The domed steel lid of a steam chamber reaches 142 °C, and a plastic cover sits over it. Insulation is needed between them, in two equal pieces per lid, 1,200 pieces a year.

Datum: the lid's axis and the top of its outer surface.

- Outer surface of the dome: flat to 20 mm radius, then a 323 mm crown radius and a 43 mm knuckle, ending at 198.5 mm radius.
- A flat liner closes the space 64 mm below the datum, but for a round opening of 220 mm radius about the lid's axis.
- The cover's ribs hang to 25 mm above the datum.
- Two upright lugs, 8 mm thick, stand opposite each other on the dome's sides, on one diameter. Each ends in a plate whose inner face is 212 mm from the axis.
- The pieces are fitted after the lugs are welded, and stay put as the lid swings through 80°.

Heat rules out most foam plastics, so each piece is needled glass-fibre felt, formed to the dome on a simple tool. It can be bonded on with high-temperature silicone, which holds it when the lid stands open.

The thickness is 15 mm. At the liner's level the outside then reaches 211.8 mm radius, just inside the lug plates at 212 mm; thicker felt would have to be notched. Over the top it leaves 10 mm to the cover's ribs.

Each piece covers one half of the dome and stops 4 mm short of the diameter through the lugs, so it drops straight in beside them. The lower edge is cut flat at the liner's level. Between it and the edge of the liner's opening an 8 mm gap stays open all round, and warm air from the lid's bare rim can rise through it into the cover.

The price is an 8 mm bare strip across the dome between the halves. Taking 0.05 W/m·K and 80 K across the felt, the covered area loses about 270 W/m². Cover temperature above the strip and above the gap at the liner has to be measured.

CAD program (OpenSCAD, mm):

```openscad
// Lid insulation. Half of the lid's insulation, from the lugs on and down to the liner.
// Drawn upside down: z runs downward from the top of the lid's inner face, 3 mm below the datum.

$fn = 240;
eps = 0.01;

BORE_R = 195.5;
FLAT_R = 20;
CROWN_R = 320;
KNUCKLE_R = 40;
STRAIGHT = 8;
CROWN_ARC = asin((BORE_R - FLAT_R - KNUCKLE_R) / (CROWN_R - KNUCKLE_R));
DISH_H = CROWN_R - (CROWN_R - KNUCKLE_R) * cos(CROWN_ARC) + STRAIGHT;
DOME_T = 3;
LID_RING_TOP = 858;
DOME_Z = LID_RING_TOP + DISH_H;
ARM_T = 8;
ARM_Z = 880;
BLANKET = 15;
ARC_STEPS = 20;

function arc(centre, r, from, to, first = 0) = [
    for (i = [first : ARC_STEPS])
        let (a = from + (to - from) * i / ARC_STEPS)
        centre + r * [cos(a), sin(a)]
];

// Flat, crown, knuckle and straight of the lid, so far outside its inner face.
function dish_line(out = 0) = concat(
    [[0, -out]],
    arc([FLAT_R, CROWN_R], CROWN_R + out, -90, CROWN_ARC - 90),
    arc([BORE_R - KNUCKLE_R, DISH_H - STRAIGHT], KNUCKLE_R + out, CROWN_ARC - 90, 0, first = 1),
    [[BORE_R + out, DISH_H]]
);

// Half section of all that lies within so far outside the lid's inner face.
module dome(out) {
    polygon(concat(dish_line(out), [[0, DISH_H]]));
}

module blanket_section() {
    intersection() {
        difference() {
            dome(DOME_T + BLANKET);
            dome(DOME_T);
        }
        translate([0, -BORE_R])
            square([2 * BORE_R, BORE_R + DOME_Z - ARM_Z]);
    }
}

module blanket() {
    difference() {
        rotate_extrude(angle = 180)
            blanket_section();
        translate([-2 * BORE_R, -1, -BORE_R])
            cube([4 * BORE_R, ARM_T / 2 + 1, 2 * BORE_R]);
    }
}

blanket();
```
